We need a support that carries a transformer's laminated core from below, at 6,000 a year. Two are fitted, one under each outer limb. The core weighs about 150 kg, so each takes 735 N, spread over the core's 120 mm depth.

Take the core's centre plane as datum. A steel clamp runs along the front and another along the rear, their undersides level with the core's and reaching from 61 to 121 mm out. The support hangs from both by one M10 bolt each, 92 mm from the datum. A 2 mm insulating sheet lies between it and the core and clamps.

Under that sheet, up to 45 mm either side of the datum, there is 22 mm down to a steel channel, which nothing may touch. To one side, an earth strap passes 30 mm from the line through the two bolts. The place is dry, indoors.

This is a short beam: the core presses on its middle, and two bolts 184 mm apart hold it up. A flat plate does that and keeps the height low.

I chose S235 plate, 50 mm wide and 6 mm thick. Treating the bolts as plain supports, the moment at mid-span is 367 × (92 − 30) = 22,800 N mm, and the stress 22,800 × 6 / (50 × 6²) = 76 MPa. A 3 mm plate would reach 304 MPa and yield. The 6 mm plate leaves 16 mm free above the channel, and the bolt heads lie beyond the channel's edges.

The 50 mm width leaves 5 mm to the earth strap. At 242 mm long, the plate ends flush with the clamps' outer edges. Its two holes are 11 mm, and its corners have a 4 mm radius.

A flat outline with two holes suits laser cutting, which needs no tool of its own. The plate is then deburred and painted.

CAD program (CadQuery, mm):

```python
"""Core foot. Bolted across the lower clamps under an outer limb; the core stands on it"""

import cadquery as cq

PLATE_T = 4
STACK = 120
LINER_T = 1
CLAMP_FLANGE = 60
FLANGE_HOLE_Y = 92
CLAMP_Y = STACK / 2 + LINER_T
CORE_FOOT_W, CORE_FOOT_L, CORE_FOOT_T = 50, 2 * (CLAMP_Y + CLAMP_FLANGE), 6
CLEAR = {6: 6.6, 10: 11}
thickness = CORE_FOOT_T

result = (
    cq.Workplane("XY")
    .rect(CORE_FOOT_W, CORE_FOOT_L)
    .extrude(thickness)
    .edges("|Z")
    .fillet(PLATE_T)
    .workplane(origin=(0, 0, 0))
    .pushPoints([(0, -FLANGE_HOLE_Y), (0, FLANGE_HOLE_Y)])
    .circle(CLEAR[10] / 2)
    .cutThruAll()
)
```
